This part closes the back of a robot station's base and is the face to which two pallet-stop beams are bolted. It hangs from the rear edge of a steel deck that is 1,505 mm wide, with its underside 195 mm above an uneven hall floor. Each beam lies against its inner face and takes two M10 screws from outside, 450 and 700 mm from the centreline and 50 mm below the deck's underside. Pallets nudged against the stops push the beams toward it. We need 200 a year.

A flat plate does the whole job: 1,505 x 190 x 3 mm in S235, cut by laser and welded along its top edge to the deck. It needs no bend, because the beams behind it stiffen it where the load arrives.

The height leaves 5 mm to the floor, so an uneven spot does not lift the base off its feet. Four 11 mm holes take the M10 screws with 1 mm of play, enough to bring the beams into line before tightening. They lie 140 mm above the lower edge. A pallet's push presses the beam against the plate's outer end, while the inner screw keeps the beam's other end from swinging away.

The part in FreeCAD (millimetres):

```python
"""Rear skirt, drawn lying flat: x runs from the centreline, y up from the lower edge, and z points out of the base."""

import FreeCAD as App
import Part
from FreeCAD import Vector

BASE_H = 200
WING_W = 1505
DECK_T, SKIRT_T = 5, 3
SKIRT_Z = 5  # the skirts end this far above the floor
SKIRT_H = BASE_H - DECK_T - SKIRT_Z
BEAM_TUBE = (80, 100, 3)
BEAM_Z = BASE_H - DECK_T - BEAM_TUBE[1] / 2
BEAM_BOLTS = (450, 700)
CLEARANCE = {2.5: 2.9, 3: 3.4, 4: 4.5, 5: 5.5, 6: 6.6, 8: 9, 10: 11, 12: 13.5}

t = SKIRT_T
rounds = [(side * y, BEAM_Z - SKIRT_Z, CLEARANCE[10]) for y in BEAM_BOLTS for side in (1, -1)]

plate = Part.makeBox(WING_W, SKIRT_H, t, Vector(-WING_W / 2, 0, 0))
plate = plate.cut([Part.makeCylinder(d / 2, t + 2, Vector(x, y, -1)) for x, y, d in rounds])

result = plate
Part.show(result)
```
